Design the fixed axle on which a track wheel of a small crawler turns. There are six wheels to a machine, so 3,000 a year.

Positions count from the wheel's middle plane.
- Two sealed ball bearings 20 × 47 × 14 sit in the wheel, their inner faces 7 mm to each side of the middle. Their outer rings turn with the wheel and are held in it. The axle has to keep the inner rings apart.
- Two steel cheeks, 4 mm thick, stand 72 mm apart. An M10 bolt comes through each and reaches up to 19 mm past its inner face.
- At some wheels the bolts pass through slots 11 mm wide, in which the axle is shifted to tension the track.
- Weight and track pull together reach 3 kN, at the wheel's middle.
- Mud and water get at the ends.

Since the outer rings turn, the inner rings may sit loosely. The seats measure 19.986 mm over the zinc, a sliding fit, so the axle goes in by hand. A 25 mm collar, 14 mm long, keeps the inner rings apart.

The axle is 71.6 mm long, 0.2 mm short at each end, so that it drops between the cheeks and the bolts draw them in. Both ends are tapped M10, 22 mm deep for the 19 mm of bolt.

Each bearing puts 1.5 kN on it, 22 mm from the cheek: 33 N m. Less the thread, the section has 736 mm³, which gives 45 MPa. C45 carries that easily and holds a good thread. It is turned from bar, the seats to 19.97 mm, and zinc-plated 8 µm thick, which brings them to size.

Beside an 11 mm slot the end face bears on only about 70 mm². I would hold the bolts there to 10 kN, or 143 MPa, to spare the cheeks.

CAD program (build123d, mm):

```python
"""Axle."""

from math import acos, tan
from build123d import *

SIDES = (-1, 1)
Z = Vector(0, 0, 1)
CHEEK_GAP = 72
BEARING_BORE = 20
AXLE_SEAT = BEARING_BORE - 0.014
BEARING_GAP, AXLE_COLLAR, AXLE_TAP = 14, 25, 22
HIGH = (Align.CENTER, Align.CENTER, Align.MAX)


def outline(corners):
    """A face through corners (u, v), or (u, v, radius) where one is rounded."""
    spots, ends, edges = [Vector(c[0], c[1]) for c in corners], [], []
    for k, (corner, spot) in enumerate(zip(corners, spots)):
        if len(corner) < 3:
            ends.append((spot, spot))
            continue
        back, on = (spots[k - 1] - spot).normalized(), (spots[(k + 1) % len(spots)] - spot).normalized()
        reach = corner[2] / tan(acos(back.dot(on)) / 2)
        ends.append((spot + back * reach, spot + on * reach))
        edges.append(Edge.make_tangent_arc(ends[-1][0], -back, ends[-1][1]))
    edges += [Edge.make_line(a[1], b[0]) for a, b in zip(ends, ends[1:] + ends[:1]) if (a[1] - b[0]).length > 1e-6]
    face = Face(Wire(edges))
    return face if face.normal_at().Z > 0 else -face


AXLE_END = [(AXLE_SEAT / 2 - 1, CHEEK_GAP / 2 - 0.2), (AXLE_SEAT / 2, CHEEK_GAP / 2 - 1.2), (AXLE_SEAT / 2, BEARING_GAP / 2), (AXLE_COLLAR / 2, BEARING_GAP / 2)]

end = AXLE_END[0][1]
with BuildPart() as axle:
    with BuildSketch(Plane.XZ):
        add(outline([(0, end), *AXLE_END, *[(r, -z) for r, z in AXLE_END[::-1]], (0, -end)]))
    revolve(axis=Axis.Z)
    with Locations(*[Plane((0, 0, s * end), z_dir=Z * s) for s in SIDES]):
        Cylinder(5, AXLE_TAP, align=HIGH, mode=Mode.SUBTRACT)
        Cylinder(8.5 / 2, AXLE_TAP + 5, align=HIGH, mode=Mode.SUBTRACT)

result = axle.part
```
